An energy chain feeds the robot's vertical ram, and one of its ends needs something to hang on.

An arm of 30 mm square tube sticks out level from the saddle. Your piece starts at that arm's side, near its tip, and runs off at a right angle, also level. Measured from the arm's side, the chain's end bracket is centred at 189.6 mm. It bears flat on your piece's front face and has two M6 screws, 170 mm apart, which reach 12 mm into it. A U-shaped cable guard of 8 mm plate spans 134.6 to 354.6 mm underneath, and is welded on by the ends of its two legs, each 25 mm wide.

Chain and cables pull with up to 150 N. The bracket has to come off for service from the front only. 24 a year.

The two threads decide this piece. In a tube with a 4 mm wall, an M6 screw would hold by 4 mm and there is no way to get a nut behind it. A solid bar takes a proper blind thread, 16 mm deep, for the 12 mm of screw.

I use 30 mm square bar in S235, the same size as the arm, so the two lie flush and weld without packing. It is sawn to 363.6 mm, which carries both legs of the cable guard and leaves 9 mm past the far one for the weld. The threads sit at 104.6 and 274.6 mm from the arm.

Strength is ample: 150 N at 190 mm is 28 N m, or 6 MPa on a section modulus of 4,500 mm³. A saw cut, two holes and paint after welding are all it needs.

The part in OpenSCAD (millimetres):

```openscad
// Chain crossbar, drawn upright: z = 0 is the end at the arm's side, the front face looks toward -x, and +y is up once it is fitted.

$fn = 96;
EPS = 0.01;

T32 = 31.75;
GROUND = 0.4;
RAILING_W = 30;
RAILING_H = 30;
BOOM_W = 400;
RAM_W = 300;
M6_PITCH = 1;
GUIDE_Y_HEIGHT = 70;  // DIN 645 size 45
GUIDE_Z_HEIGHT = 55;  // DIN 645 size 35
CHAIN_W = 220;
CHAIN_EAR = CHAIN_W / 2 + 14;
CHAIN_TOW = [-85, 85];  // screws of the moving ends
SEAT_T = 60 - GROUND;
BOOM_X0 = 7200;
BOOM_X1 = BOOM_X0 + BOOM_W;
Y_SEAT_X = BOOM_X1 + SEAT_T;
SADDLE_BACK = Y_SEAT_X + GUIDE_Y_HEIGHT;
SADDLE_T = T32 - 2 * GROUND;
SADDLE_FRONT = SADDLE_BACK + SADDLE_T;
Z_SEAT_X = SADDLE_FRONT + GUIDE_Z_HEIGHT;
Z_SEAT_T = 15 - GROUND;
RAM_X = Z_SEAT_X + Z_SEAT_T + RAM_W / 2;
CROSSBAR_X = SADDLE_FRONT + RAILING_W;
CROSSBAR_L = RAM_X + CHAIN_EAR + 50 - CROSSBAR_X;

// Blind tapped hole with its mouth at the origin, going up along +z.
module blind_hole(d, pitch, depth) {
    core = (d - pitch) / 2;
    drilled = depth + 2 * pitch;
    rotate_extrude()
        polygon([
            [0, -EPS],
            [d / 2, -EPS],
            [d / 2, depth],
            [core, depth],
            [core, drilled],
            [0, drilled + 0.6 * core]
        ]);
}

difference() {
    translate([-RAILING_W / 2, -RAILING_H / 2, 0])
        cube([RAILING_W, RAILING_H, CROSSBAR_L]);
    for (x = CHAIN_TOW)
        translate([-RAILING_W / 2, 0, RAM_X + x - CROSSBAR_X])
            rotate([0, 90, 0])
                blind_hole(6, M6_PITCH, 16);
}
```
